Each of the two swing ports of a rotary gripper needs a fixed restriction, so that the vane can't slam round. It must let 1.26 cm³ of air at 0.5 MPa out in about 0.07 s, and air also flows in through it.

It sits in the floor of an M5 port, entered through the thread's 4.2 mm core. There a 2.5 mm seat, 2 mm deep, ends in a step to a 2 mm airway. Pressure reaches 0.7 MPa from either side, and a fitting screws in above, so nothing may stand out of the seat. It must stay put for the life of the unit. Quantity: 3,000 a year.

The flow sets the bore. Choked air passes at about 200 m/s counted at chamber density, so 0.4 mm, or 0.126 mm², gives 25 cm³/s ideal and about 18 with losses. That empties 1.26 cm³ in 0.07 s.

A 0.4 mm drill shouldn't go through the full 2 mm. A 1.2 mm hole from the inner end leaves only 0.8 of fine bore, two diameters long. Free-cutting brass suits such a hole, and the piece is turned and drilled in one chucking.

The outside is 2.54 for the 2.5 seat. The press fit has only 0.7 × 4.9 = 3.4 N of air thrust to hold. A 0.2 chamfer leads it in, and at 2 mm long it ends flush with the port's floor.

The part in build123d (millimetres):

```python
"""Throttle, drawn with its inner end up; z = 0 is the outer end, flush with the port's floor."""

from build123d import *

JET_D = 2.54
JET_L = 2
JET_EDGE = 0.2
JET_BORE, JET_BORE_L, JET_BACK_D = 0.4, 0.8, 1.2  # lets 1.26 cm3, a quarter turn, out in 0.07 s
UP = (Align.CENTER, Align.CENTER, Align.MIN)
DOWN = (Align.CENTER, Align.CENTER, Align.MAX)


def drilled(d, depth):
    """A hole below each current place."""
    Cylinder(d / 2, depth, align=DOWN, mode=Mode.SUBTRACT)


with BuildPart() as jet:
    Cylinder(JET_D / 2, JET_L, align=UP)
    chamfer(jet.edges().sort_by(Axis.Z)[-1], JET_EDGE)
    with Locations((0, 0, JET_L)):
        drilled(JET_BACK_D, JET_L - JET_BORE_L)
        drilled(JET_BORE, JET_L)

result = jet.part
```
